At each corner of a toy quadcopter one part carries motor, rotor spindle and landing foot. Datum: rotor axis; x toward the craft's middle, z up from the ground.

- Boom: 4 mm square tube, 0.5 mm wall, axis at z 42.5, ending at x 25.5. A 1.4 × 4 mm screw locks it through a 1 mm side hole.
- Motor: 8.5 × 20 mm, ends chamfered 0.3 mm, shaft down, axis at x 11.55, lower end at z 30.3. It runs warm and must be replaceable.
- Two bushes, 4 mm across and 2 mm long, start at z 28.4 and 49.2. They carry a 2 mm shaft.
- Gear: 20.2 mm across, z 25.2 to 27.6. It meshes with the motor's pinion, 4.1 mm across, and needs cleaning.
- A lead socket, 3.2 × 4.25 mm, opens downward near the boom's end; its leads, with a flat plug of 3.7 × 2.8 × 1.1 mm on their far end, are threaded through the boom.
- Rotor hub from z 51.7, blades above z 55.
- Landing 3.5 N, thrust 0.5 N.
- 200,000 a year.

Bushes and motor share one ABS moulding, so the 11.55 mm gear centres depend on one tool. It parts on its plane of symmetry, with slides from above, from below and along the boom.

The foot is the outer half of a cone of 13 mm radius, cut into three legs. It clears the gear by about 0.6 mm and leaves the pinion side open to a brush.

The motor's pocket is 8.6 mm wide, with three ribs that grip the lower end. Two sprung fingers hook 0.35 mm over the top, so the motor stays if warm ribs relax. The ways that form those hooks also let a pin push the motor out, once the rotor and the gear, which covers them, are off. Side windows cool it.

The boom enters 8.5 mm, between ribs 3.9 mm apart. The screw's head seats 5.5 mm from the boom's axis, so its point stands in the tube's wall, flush with the bore and clear of the leads. A rounded elbow guides those leads. On the outside, the inside corners from plate to boom have 0.5 mm radii. The boom's pocket keeps sharp corners to take the tube. The two corners where the side legs' ends meet the plate's underside are sharp as drawn, and need 0.5 mm radii too before the tool is cut.

The model, in FreeCAD:

```python
"""Pod."""

import math
import FreeCAD as App
import Part
from FreeCAD import Vector

DRAFT = 1
SEAT_GAP, CRUSH, CRUSH_R = 0.05, 0.05, 0.4  # a moulded seat stands off its part, and grips it by round ribs that crush
LEAD_IN, ROOT_R = 0.3, 0.25
CORNER_R = 0.5  # inside corners between moulded walls
SMALL_SCREW_L = 4
SMALL_PILOT = 1.1
BOOM, BOOM_Z = 4, 42.5
BOOM_WALL = 0.5
BOOM_START = 25.5  # from the rotor shaft
MODULE = 0.3
PINION_TEETH = 11
GEAR_TEETH = 66
MOTOR_X = MODULE * (PINION_TEETH + GEAR_TEETH) / 2
GEAR_HUB_TOP = 28.1
MOTOR_D = 8.5
MOTOR_L = 20
MOTOR_Z = 30.3
MOTOR_TOP = MOTOR_Z + MOTOR_L
BUSH_D = 4
BUSH_L = 2
THRUST_T = 0.3
LOWER_BUSH_Z, UPPER_BUSH_Z = GEAR_HUB_TOP + THRUST_T, 49.2
WALL = 1.1
PLATE_Z, PLATE_T, PLATE_CROWN = 28.6, 2.2, 0.4
FOOT_R, FOOT_TOP_R, FOOT_WALL, SOLE_H, FOOT_CORNER = 13, 12.5, 1.8, 2.8, 2.2
LEG_WIDTH, SIDE_LEG_X = 4.4, -4.2
TOWER_R, TOWER_SLOT, TOWER_SLOT_Z, SHAFT_WAY_D = 3.3, 3.4, (33, 44.5), 2.8
CUP_R, CUP_Z, CUP_TOP, CUP_GROOVE = 5.3, 45.5, 51, (3, 4.3)
SLEEVE_R, SLEEVE_TOP, SLEEVE_GRIP_TOP, PINION_WAY_D = 5.4, 51.5, 40.3, 5.2
SLEEVE_WINDOWS, SLEEVE_WINDOW = (33, 43.3), (4, 3.4)
FINGER_SLITS, FINGER_SLIT, FINGER_Z, FINGER_TOP, FINGER_HOOK = (117, 158), 1, 43.3, 53.3, 0.4  # two sprung fingers hook over the motor's end
HOOK_Z = MOTOR_TOP - LEAD_IN
SOCKET, SOCKET_END, WIRE_WAY, WIRE_WAY_BEND = BOOM + 2 * WALL, 34, 3.2, 2
SOCKET = BOOM + 2 * WALL
BOOM_SCREW_X, BOOM_BOSS_D, BOOM_RIB_PITCH = 28.5, 3.4, 2.4
BOOM_BOSS_Y = BOOM / 2 - BOOM_WALL + SMALL_SCREW_L  # the screw's head seats with its point in the boom's wall, flush with the bore
HOLDER_X, HOLDER_Z = 23.1, 33
HOLDER_TOP = BOOM_Z - SOCKET / 2
POD_SOCKET = (3.2, 4.25)

ORIGIN, UP = Vector(0, 0, 0), Vector(0, 0, 1)


def taper(height, angle=DRAFT):
    return height * math.tan(math.radians(angle))


def section(points, rounded=(), radius=CORNER_R):
    """A face on the XZ plane from (x, z) points; the corners in rounded get the radius."""
    corners = []
    for i, point in enumerate(points):
        p = Vector(point[0], 0, point[1])
        if point not in rounded:
            corners.append([p])
            continue
        before, after = points[i - 1], points[(i + 1) % len(points)]
        a = (Vector(before[0], 0, before[1]) - p).normalize()
        b = (Vector(after[0], 0, after[1]) - p).normalize()
        half = a.getAngle(b) / 2
        reach = radius / math.tan(half)
        middle = p + (a + b).normalize() * (radius / math.sin(half) - radius)
        corners.append([p + a * reach, middle, p + b * reach])
    edges = []
    for i, corner in enumerate(corners):
        if len(corner) == 3:
            edges.append(Part.Arc(*corner).toShape())
        start, end = corner[-1], corners[(i + 1) % len(corners)][0]
        if start.distanceToPoint(end) > 1e-6:
            edges.append(Part.LineSegment(start, end).toShape())
    return Part.Face(Part.Wire(edges))


def rounded_rectangle(x, z, width, height, radius):
    """A face on the XZ plane with its low corner at (x, z)."""
    points = [(x, z), (x + width, z), (x + width, z + height), (x, z + height)]
    return section(points, points, radius)


def both_ways(face, depth):
    """A face on the XZ plane, extruded by depth to each side."""
    return face.translated(Vector(0, -depth, 0)).extrude(Vector(0, 2 * depth, 0))


def prism(points, direction):
    points = [Vector(*point) for point in points]
    return Part.Face(Part.makePolygon(points + points[:1])).extrude(direction)


def tapered_box(length, width, height, growth):
    """A box centred on z whose sides each move out by growth toward its top."""
    x, y = length / 2, width / 2
    wedge = Part.makeWedge(-y, 0, -x, -x - growth, -y - growth, y, height, x, x + growth, y + growth)
    return wedge.rotated(ORIGIN, Vector(1, 1, 1), 120)


def peg(d, z0, z1, draft, tip):
    """A round post of diameter d at z0 that narrows toward z1, where it has a chamfered tip."""
    end = d / 2 - taper(abs(z1 - z0), draft)
    shoulder = z1 - math.copysign(tip, z1 - z0)
    return turned((0, z0), (d / 2, z0), (end + taper(tip, draft), shoulder), (end - tip, z1), (0, z1))


def turned(*profile, rounded=()):
    """A solid of revolution about z from (radius, z) points; those in rounded get the moulded corner radius."""
    return section(profile, rounded).revolve(ORIGIN, UP, 360)


def ribbed(room, d, count, floor, mouth, draft=0):
    """The room of a round seat, less the ribs that grip a part of diameter d; they lead in toward the mouth."""
    rib = peg(2 * CRUSH_R, floor, mouth, draft, LEAD_IN - taper(abs(mouth - floor), draft))
    rib = rib.translated(Vector(d / 2 - CRUSH + CRUSH_R, 0, 0))
    return room.cut([rib.rotated(ORIGIN, UP, (i + 0.5) * 360 / count) for i in range(count)])


def inside_corners(part):
    """The edges at which two faces of a solid meet in a hollow corner, each with its midpoint."""
    found, faces = [], [(face, face.Edges) for face in part.Faces]
    for edge in part.Edges:
        at = edge.valueAt((edge.FirstParameter + edge.LastParameter) / 2)
        normals = [face.normalAt(*face.Surface.parameter(at)) for face, rim in faces if any(edge.isSame(e) for e in rim)]
        if len(normals) == 2 and math.degrees(normals[0].getAngle(normals[1])) > 10 and part.isInside(at + (normals[0] - normals[1]) * 0.02, 1e-6, True):
            found.append((edge, at))
    return found


def foot_room():
    """Inside of the foot, with the seat of the lower bush."""
    seat, top = BUSH_D / 2 + SEAT_GAP, LOWER_BUSH_Z + BUSH_L
    room = turned((0, 0), (FOOT_R - FOOT_WALL, 0), (FOOT_TOP_R - FOOT_WALL, PLATE_Z), (seat + LEAD_IN, PLATE_Z), (seat, PLATE_Z + LEAD_IN), (seat, top),
                  (SHAFT_WAY_D / 2, top), (SHAFT_WAY_D / 2, TOWER_SLOT_Z[0]), (0, TOWER_SLOT_Z[0]), rounded=[(FOOT_TOP_R - FOOT_WALL, PLATE_Z)])
    return ribbed(room, BUSH_D, 6, top, PLATE_Z + LEAD_IN / 2)


def cup_room():
    """Seat of the upper bush."""
    seat = BUSH_D / 2 + SEAT_GAP
    room = turned((0, TOWER_SLOT_Z[1]), (SHAFT_WAY_D / 2, TOWER_SLOT_Z[1]), (SHAFT_WAY_D / 2 + 0.05, UPPER_BUSH_Z), (seat, UPPER_BUSH_Z),
                  (seat, CUP_TOP - LEAD_IN), (seat + LEAD_IN, CUP_TOP), (0, CUP_TOP))
    return ribbed(room, BUSH_D, 6, UPPER_BUSH_Z, CUP_TOP - LEAD_IN / 2)


def cup_groove():
    inner, outer = CUP_GROOVE
    floor = [(inner + 0.1, CUP_Z + 1.5), (outer - 0.1, CUP_Z + 1.5)]
    return turned(*floor, (outer, CUP_TOP), (inner, CUP_TOP), rounded=floor)


def in_fingers(*profile):
    """A section of (radius, z) points about the motor's axis, turned through the width of each finger."""
    first, last = FINGER_SLITS
    sector = section(profile).revolve(ORIGIN, UP, last - first)
    return [sector.rotated(ORIGIN, UP, angle) for angle in (first, -last)]


def motor_fingers():
    """Two sprung fingers of the sleeve, whose hooks lie on the chamfer of the motor's end."""
    seat, back = MOTOR_D / 2 + SEAT_GAP, SLEEVE_R - 0.1
    return in_fingers((seat, SLEEVE_GRIP_TOP), (back, SLEEVE_GRIP_TOP), (back, FINGER_TOP), (back - 0.6, FINGER_TOP), (seat - FINGER_HOOK, SLEEVE_TOP - 0.5),
                      (seat - FINGER_HOOK, HOOK_Z), (seat, HOOK_Z - 1))


def hook_ways():
    """Ways up through the sleeve's floor, whose cores form the undersides of the hooks; through them a pin pushes a worn motor out by its can."""
    seat, inner, top = MOTOR_D / 2 + SEAT_GAP, PINION_WAY_D / 2 - 0.6, HOOK_Z + FINGER_HOOK + 0.2
    return in_fingers((inner, PLATE_Z), (seat + taper(HOOK_Z - PLATE_Z, 0.6), PLATE_Z), (seat, HOOK_Z), (seat - FINGER_HOOK - 0.2, top), (inner, top))


def motor_room():
    """Pocket for an 8520 motor, with the slits beside its fingers; three tapered ribs grip the can's lower end and keep it square to the gear."""
    seat = MOTOR_D / 2 + SEAT_GAP
    mouth = seat + taper(SLEEVE_TOP - SLEEVE_GRIP_TOP, 0.6)
    bore = turned((0, PLATE_Z), (PINION_WAY_D / 2, PLATE_Z), (PINION_WAY_D / 2, MOTOR_Z), (seat, MOTOR_Z), (seat, SLEEVE_GRIP_TOP),
                  (mouth, SLEEVE_TOP - LEAD_IN), (mouth + LEAD_IN, SLEEVE_TOP), (0, SLEEVE_TOP))
    room = ribbed(bore, MOTOR_D, 3, MOTOR_Z, SLEEVE_GRIP_TOP - 1, 0.5)
    slit_h = FINGER_TOP - FINGER_Z
    slit = tapered_box(2 * WALL, FINGER_SLIT, slit_h, taper(slit_h, 0.5)).translated(Vector(SLEEVE_R + 0.2 - WALL, 0, FINGER_Z))
    for finger in motor_fingers():
        room = room.cut(finger)
    for way in hook_ways():
        room = room.fuse(way)
    for angle in FINGER_SLITS:
        for side in (-1, 1):
            room = room.fuse(slit.rotated(ORIGIN, UP, side * angle))
    return room.removeSplitter().translated(Vector(MOTOR_X, 0, 0))


def boom_room():
    """Socket for the boom with two ribs to a face; behind it a rounded elbow turns the lead's plug from the holder into the boom."""
    side, depth = BOOM + 2 * SEAT_GAP, SOCKET_END - BOOM_START
    floor = App.Placement(Vector(BOOM_START, 0, BOOM_Z), App.Rotation(Vector(1, 1, 1), 120))  # z along the boom
    rib = peg(2 * CRUSH_R, 0, depth - LEAD_IN, 0, LEAD_IN)
    ribs = [rib.translated(Vector(BOOM / 2 - CRUSH + CRUSH_R, y, 0)).rotated(ORIGIN, UP, angle)
            for angle in (0, 90, 180, 270) for y in (-BOOM_RIB_PITCH / 2, BOOM_RIB_PITCH / 2)]
    room = Part.makeBox(side, side, depth, Vector(-side / 2, -side / 2, 0)).cut(ribs)
    room = room.fuse(tapered_box(side, side, LEAD_IN, LEAD_IN).translated(Vector(0, 0, depth - LEAD_IN)))
    room = room.transformed(floor.toMatrix())
    back, low, high = HOLDER_X - WIRE_WAY / 2, BOOM_Z - WIRE_WAY / 2, BOOM_Z + WIRE_WAY / 2
    elbow = section([(back, low), (BOOM_START, low), (BOOM_START, high), (back, high)], [(back, high)], WIRE_WAY_BEND)
    return room.fuse(both_ways(elbow, WIRE_WAY / 2)).removeSplitter()


def holder_room():
    # Pocket for the socket of the motor's plug, with a rib on each face
    length, width = [size + 2 * SEAT_GAP for size in POD_SOCKET]
    x, y = [size / 2 - CRUSH + CRUSH_R for size in POD_SOCKET]
    rib = peg(2 * CRUSH_R, HOLDER_TOP, HOLDER_Z + LEAD_IN, 0, LEAD_IN)
    room = Part.makeBox(length, width, HOLDER_TOP - HOLDER_Z, Vector(HOLDER_X - length / 2, -width / 2, HOLDER_Z))
    way = Part.makeBox(WIRE_WAY, WIRE_WAY, BOOM_Z - WIRE_WAY / 2 - HOLDER_Z, Vector(HOLDER_X - WIRE_WAY / 2, -WIRE_WAY / 2, HOLDER_Z))
    room = room.fuse(way).removeSplitter()
    room = room.cut([rib.translated(Vector(*at, 0)) for at in ((HOLDER_X - x, 0), (HOLDER_X + x, 0), (HOLDER_X, -y), (HOLDER_X, y))])
    lead_in = tapered_box(length + 2 * LEAD_IN, width + 2 * LEAD_IN, LEAD_IN, -LEAD_IN)
    return room.fuse(lead_in.translated(Vector(HOLDER_X, 0, HOLDER_Z))).removeSplitter()


def neck_room():
    # Core between the motor's sleeve and the elbow
    start, end = MOTOR_X + SLEEVE_R + 0.2, HOLDER_X - POD_SOCKET[0] / 2 - WALL - 0.1
    height = SOCKET - WALL + CORNER_R
    room = tapered_box(end - start, BOOM, height, -taper(height))
    room = room.makeFillet(CORNER_R, [e for e in room.Edges if e.CenterOfMass.z > 0.01])
    return room.translated(Vector((start + end) / 2, 0, HOLDER_TOP - CORNER_R))


def pod_body():
    """The pod above its foot, before it is cored."""
    tower = turned((0, PLATE_Z), (TOWER_R, PLATE_Z), (TOWER_R, CUP_Z - 0.4), (CUP_R, CUP_Z), (CUP_R, CUP_TOP - 0.4), (CUP_R - 0.4, CUP_TOP), (0, CUP_TOP))
    # Crowned plate over the gear
    plate_h, top = PLATE_T + PLATE_CROWN, PLATE_Z + PLATE_T
    outline = [(-FOOT_R, -FOOT_R), (0.5, -FOOT_R), (MOTOR_X, -3.5), (MOTOR_X, 3.5), (0.5, FOOT_R), (-FOOT_R, FOOT_R)]
    crown = [(-FOOT_R, PLATE_Z), (FOOT_R, PLATE_Z), (FOOT_R, top - 0.1), (0, top + PLATE_CROWN), (-FOOT_R, top - 0.1)]
    body = Part.makeCylinder(FOOT_TOP_R, plate_h, Vector(0, 0, PLATE_Z))
    body = body.common(prism([(x, y, PLATE_Z) for x, y in outline], Vector(0, 0, plate_h)))
    body = body.common(prism([(-20, y, z) for y, z in crown], Vector(40, 0, 0)))
    roof = BOOM_Z + SOCKET / 2
    gusset = section([(MOTOR_X, roof), (SOCKET_END - 1, roof), (MOTOR_X + SLEEVE_R - 0.5, CUP_TOP - 1), (MOTOR_X, CUP_TOP - 1)])
    holder_l = POD_SOCKET[0] + 2 * WALL
    for part in (
        # Bearing tower, motor sleeve and the web between them
        tower,
        Part.makeCylinder(SLEEVE_R, SLEEVE_TOP - PLATE_Z, Vector(MOTOR_X, 0, PLATE_Z)),
        Part.makeBox(MOTOR_X, 2 * WALL, CUP_TOP - 1 - PLATE_Z, Vector(0, -WALL, PLATE_Z)),
        # Boom socket with its gusset, the plug holder and the screw's boss
        Part.makeBox(SOCKET_END - MOTOR_X, SOCKET, SOCKET, Vector(MOTOR_X, -SOCKET / 2, BOOM_Z - SOCKET / 2)),
        both_ways(gusset, WALL / 2),
        Part.makeBox(holder_l, SOCKET, HOLDER_TOP - HOLDER_Z, Vector(HOLDER_X - holder_l / 2, -SOCKET / 2, HOLDER_Z)),
        Part.makeCylinder(BOOM_BOSS_D / 2, BOOM_BOSS_Y, Vector(BOOM_SCREW_X, 0, BOOM_Z), Vector(0, -1, 0)),
    ):
        body = body.fuse(part).removeSplitter()
    # Inside corners on the way of a landing's load, from the plate to the boom
    body = body.Solids[0]
    return body.makeFillet(CORNER_R, [e for e, at in inside_corners(body) if at.x > MOTOR_X or at.z < CUP_Z])


def make_pod():
    """Motor pod: bearing tower, motor sleeve, boom socket and three-legged foot in one moulding."""
    rooms = [foot_room(), cup_room(), cup_groove(), motor_room(), boom_room(), holder_room(), neck_room()]
    body, fingers = pod_body(), motor_fingers()
    cone = turned((0, 0), (FOOT_R, 0), (FOOT_TOP_R, PLATE_Z), (0, PLATE_Z))
    window_h = PLATE_Z - SOLE_H - 0.3
    window = both_ways(rounded_rectangle(SIDE_LEG_X - 20, SOLE_H, 20, window_h, FOOT_CORNER), 20)
    side = rounded_rectangle(LEG_WIDTH / 2, SOLE_H, 18, window_h, FOOT_CORNER).rotated(ORIGIN, UP, 90)
    window = window.common(side.extrude(Vector(-20, 0, 0)))
    # Foot: the outer half of a cone, with two windows
    half = section([(-20, 0), (-0.2, 0), (0.8, PLATE_Z), (-20, PLATE_Z)], [(-0.2, 0)], FOOT_CORNER + 0.8)
    pod = cone.common(both_ways(half, 20))
    pod = pod.cut(window).cut(window.mirror(ORIGIN, Vector(0, 1, 0)))
    pod = pod.fuse(body).removeSplitter()
    for finger in fingers:
        pod = pod.fuse(finger.translated(Vector(MOTOR_X, 0, 0)))
    pod = pod.removeSplitter()
    for room in rooms:
        pod = pod.cut(room)
    pod = pod.cut(Part.makeCylinder(SMALL_PILOT / 2, BOOM_BOSS_Y, Vector(BOOM_SCREW_X, 0, BOOM_Z), Vector(0, -1, 0)))
    # Slot that shows the shaft, and windows that cool the motor; the closed ring under them ties the foot to the boom's socket
    width, height = SLEEVE_WINDOW
    openings = [rounded_rectangle(-TOWER_SLOT / 2, TOWER_SLOT_Z[0], TOWER_SLOT, TOWER_SLOT_Z[1] - TOWER_SLOT_Z[0], ROOT_R)]
    openings += [rounded_rectangle(MOTOR_X - width / 2, z - height / 2, width, height, 0.5) for z in SLEEVE_WINDOWS]
    for opening in openings:
        pod = pod.cut(both_ways(opening, SLEEVE_R + 1))
    return pod.removeSplitter()


result = make_pod()
Part.show(result)
```
